- Carries the eye of a lifting cylinder at a distance from a machine's ram.
- Datum: the ram's flat steel wall, x = 0.
- A 2 mm sheet cover lies on the wall, with a 50 hole round the sleeve's axis. The sleeve must not press on the sheet, and dust should not enter the hole.
- The eye's inner ring, 22 across, begins at x = 94.5; its middle is at x = 105. The eye swivels a little.
- An M16 screw of class 8.8 passes through the eye and into the ram.
- Load: 1,680 N across the axis at the eye's middle, always in one direction.
- 80 a year.

At 105 mm from the wall the pull makes 176 N m, so the sleeve needs a broad foot and a stout neck. It is turned from C45 bar and blackened.

The foot is 48 across and 3 long: it passes the sheet's hole and stands on the ram itself. To stay closed the joint needs about 26 kN of preload. The M16 is tightened to 40, which presses the eye's ring with 40,000 / 140 = 286 MPa. Beyond the foot a 72 mm collar covers the hole and stays 1 mm off the sheet.

The neck is 28 with a 17.5 bore. At the collar, 83 mm from the load, it sees 139,000 / 1,826 = 76 MPa without any help from the screw.

The last 2 mm taper to 24, close to the eye's ring, so the eye can swivel without touching the sleeve.

The model, in CadQuery:

```python
"""Lift sleeve. Its axis is z here: z = 0 is the ram's wall, and z runs out to the eye as x does in the brief."""

import cadquery as cq

CYLINDER_X = 255
RAM_TUBE = (300, 300, 10)
CLEARANCE = {3: 3.4, 4: 4.5, 5: 5.5, 6: 6.6, 8: 9, 10: 11, 12: 13.5, 16: 17.5, 20: 22}


def turned(profile):
    """Revolves a closed row of (diameter, z)."""
    return (
        cq.Workplane("XZ")
        .polyline([(d / 2, z) for d, z in profile])
        .close()
        .revolve(360, (0, 0, 0), (0, 1, 0))
    )


EYE_W = 21
SLEEVE_LENGTH = CYLINDER_X - EYE_W / 2 - RAM_TUBE[0] / 2


def sleeve_profile():
    return [(CLEARANCE[16], 0), (48, 0), (48, 3), (72, 3), (72, 21), (70, 22), (28, 22), (28, SLEEVE_LENGTH - 2), (24, SLEEVE_LENGTH), (CLEARANCE[16], SLEEVE_LENGTH)]


result = turned(sleeve_profile())
```
